Above the right front wheel of a robotic lawn mower, a cast case holds the steering drive. It needs a cover to IP66. Coordinates in mm: x forward, y left, z up from the ground.

- Case outline at z 229: corners (469, -83), (457, -160), (432, -231), (360, -230), (366, -158), (382, -84), rounded 16, 150, 16, 14, 300, 16.
- Seam: z 229 outboard of y -121, sloping down through (y, z) (-109, 217) to z 200 inboard of y -107. Foam on it is squeezed to 1.8, round an upstand 2.4 inside the outline.
- Five 3.5 screws from below, seats z 225: (376.5, -214), (440, -174), (378, -174), (386.5, -116), (448, -116).
- Circuit board, top z 237.6: 2.9 screws at (389, -204), (427, -204).
- Slip-ring head, top z 243.8; its tail, 9 wide, at x 408, y -181 to -195, must not turn.
- Light guide, 20 x 2, passes the roof at (405, -222.3) and is glued to it.
- Sun, hosing; 30,000 a year.

The hood carries no wheel load, so it is a thin ASA moulding that stands sun and hosing. The seam sets most of its shape. The edge follows the case's outline and its step, 1.8 mm above the metal, and so squeezes the foam evenly. The wall is 2.2 mm, which leaves 0.2 mm to the upstand that holds the foam in place.

The roof's underside is at z 244.5, 0.7 mm over the slip-ring head, and the roof is 2.5 mm thick. Everything inside hangs from it, in the direction the mould opens. Five 7.4 mm bosses reach down to the screw seats, and two of 6.4 mm meet the board. Two ribs stand 0.3 mm off each side of the slip ring's tail and stop it from turning.

All screws come from below, so the roof has only one opening, a slot with 0.2 mm round the light guide. The guide's glue must fill this gap all round, for it alone keeps water out there. The top edge is rounded by 2 mm, and two fine grooves run round the light.

The part in CadQuery (millimetres):

```python
"""Pod hood right."""

import math
import cadquery as cq


def pairs(*spots):
    return [(p[0], s * p[1], *p[2:]) for p in spots for s in (1, -1)]


def oblong(u0, u1, v0, v1, r=0):
    return [(u0, v0, r), (u1, v0, r), (u1, v1, r), (u0, v1, r)]


PILOT = {2.9: 2.3, 3.5: 2.8, 4.2: 3.35}
BOSS = {2.9: 6.4, 3.5: 7.4, 4.2: 8.8}
DRAFT = 1
CORE_DRAFT = 0.6
WHEELBASE = 408
KINGPIN_Y = 195
BOARD_T = 1.6
POD = [(469, 83, 16), (457, 160, 150), (432, 231, 16), (360, 230, 14), (366, 158, 300), (382, 84, 16)]
POD_LID = [(464, 94, 11), (453, 163, 2), (440, 171, 2), (424, 220, 10), (368, 221, 6), (372, 158, 300), (385, 94, 10)]
POD_SEAM = 229
POD_TOP = 247
SEAM = [(60, 200, 0), (107, 200, 1), (109, 217, 3), (121, POD_SEAM, 3), (250, POD_SEAM, 0)]
HOOD_SCREWS, HOOD_SEAT, HOOD_WALL = [(376.5, 214), (440, 174), (378, 174), (386.5, 116), (448, 116)], 225, 2.2
GASKET_GAP = 1.8
POD_BOARD_Z = 236
POD_BOARD_SCREWS = pairs((9, 19))


def contour(points, inset=0.0, level=0.0, plane="XY"):
    """The closed outline through the corners, moved inward by inset."""
    if sum(a[0] * b[1] - b[0] * a[1] for a, b in zip(points, points[1:] + points[:1])) < 0:
        points = points[::-1]
    spots, corners = [cq.Vector(p[0], p[1], 0) for p in points], []
    for k, spot in enumerate(spots):
        a = (spot - spots[k - 1]).normalized()
        b = (spots[(k + 1) % len(spots)] - spot).normalized()
        turn = math.atan2(a.cross(b).z, a.dot(b))
        p = spot + cq.Vector(-a.y - b.y, a.x + b.x, 0) * (inset / (1 + a.dot(b)))
        if len(points[k]) < 3 or not points[k][2]:
            corners.append([p])
            continue
        r = max(points[k][2] - math.copysign(1, turn) * inset, 0.3)
        run = r * math.tan(abs(turn) / 2)
        corners.append([p - a * run, p + (b - a).normalized() * (r / math.cos(turn / 2) - r), p + b * run])
    start = corners[0][-1]
    outline = cq.Workplane(plane).workplane(offset=level).moveTo(start.x, start.y)
    for corner in corners[1:] + corners[:1]:
        outline = outline.lineTo(corner[0].x, corner[0].y)
        if len(corner) > 1:
            outline = outline.threePointArc((corner[1].x, corner[1].y), (corner[2].x, corner[2].y))
    return outline.close()


def slope(degrees):
    return math.tan(math.radians(degrees))


def drafted(points, z0, z1, draft=DRAFT, inset=0.0, size_at=None):
    """The outline extruded from z0 to z1, narrowing by the draft on the way; it has its size at z0, or at size_at."""
    start = z0 if size_at is None else size_at
    if draft < 0:  # extrude from the wide end
        z0, z1, draft = z1, z0, -draft
    way = math.copysign(slope(draft), z1 - z0)
    return contour(points, inset + (z0 - start) * way, z0).extrude(z1 - z0, taper=draft)


def cones(spots, z0, z1, d, draft):
    """Upright cones, d across at z0 and narrowing toward z1."""
    height = z1 - z0
    return cq.Workplane("XY").newObject([
        cq.Solid.makeCone(d / 2, d / 2 - height * slope(draft), height, cq.Vector(x, y, z0), cq.Vector(0, 0, 1))
        for x, y in spots
    ])


def posts(spots, root, tip, d, draft=0.6):
    """Upright bosses, d across at the tip and wider at the root."""
    return cones(spots, tip, root, d, -draft)


def pilots(spots, mouth, floor, d):
    """Moulded holes for thread-forming screws."""
    return cones(spots, mouth, floor, PILOT[d], CORE_DRAFT)


def ring(points, z0, z1, outer, inner, draft=DRAFT):
    """A wall between two insets of an outline, thinner toward z1."""
    return drafted(points, z0, z1, draft, outer).cut(drafted(points, z0, z1, -draft, inner))


def over(line, z):
    """Closes a line of corners to an outline at the level z."""
    return line + [(line[-1][0], z, 0), (line[0][0], z, 0)]


LIGHT_ZONE = [(372, 200), (372, 250), (470, 250), (470, 183), (440, 174), (430, 200)]
LIGHT_TONGUE = oblong(WHEELBASE - 13, WHEELBASE + 7, 221.3, 223.3, 0.8)
POD_BOARD_SPOTS = [(WHEELBASE + v, KINGPIN_Y + u) for u, v in POD_BOARD_SCREWS]

roof = POD_TOP - 2.5
room = (
    drafted(POD, 195, roof, CORE_DRAFT, HOOD_WALL, POD_SEAM)
    .cut(posts(HOOD_SCREWS, POD_TOP, HOOD_SEAT, BOSS[3.5]))
    .cut(posts(POD_BOARD_SPOTS, POD_TOP, POD_BOARD_Z + BOARD_T, BOSS[2.9]))
)
for u in (-5.6, 5.6):  # hold the slip ring's head
    rib = oblong(WHEELBASE + u - 0.8, WHEELBASE + u + 0.8, KINGPIN_Y - 11, KINGPIN_Y - 4)
    room = room.cut(drafted(rib, roof - 4.5, POD_TOP, -CORE_DRAFT))

below_seam = (
    contour(over(SEAM, 90), -GASKET_GAP, 340, "YZ").extrude(150)
    .cut(drafted(POD, 190, 250, 0, 3))
)
hood = (
    drafted(POD, 195, POD_TOP, CORE_DRAFT, size_at=POD_SEAM)
    .faces(">Z").edges().fillet(2)
    .cut(below_seam)
    .cut(room)
    .cut(pilots(HOOD_SCREWS, HOOD_SEAT, roof - 1, 3.5))
    .cut(pilots(POD_BOARD_SPOTS, POD_BOARD_Z, roof + 0.3, 2.9))
    .cut(drafted(LIGHT_TONGUE, POD_TOP, roof, inset=-0.2))
)
for k in (3.8, 5.6):  # fine steps round the light
    step = ring(POD_LID, POD_TOP, POD_TOP - 0.5, -k - 1, -k, 10)
    hood = hood.cut(step.intersect(drafted(LIGHT_ZONE, POD_TOP, 240)))

result = hood.mirror("XZ")
```
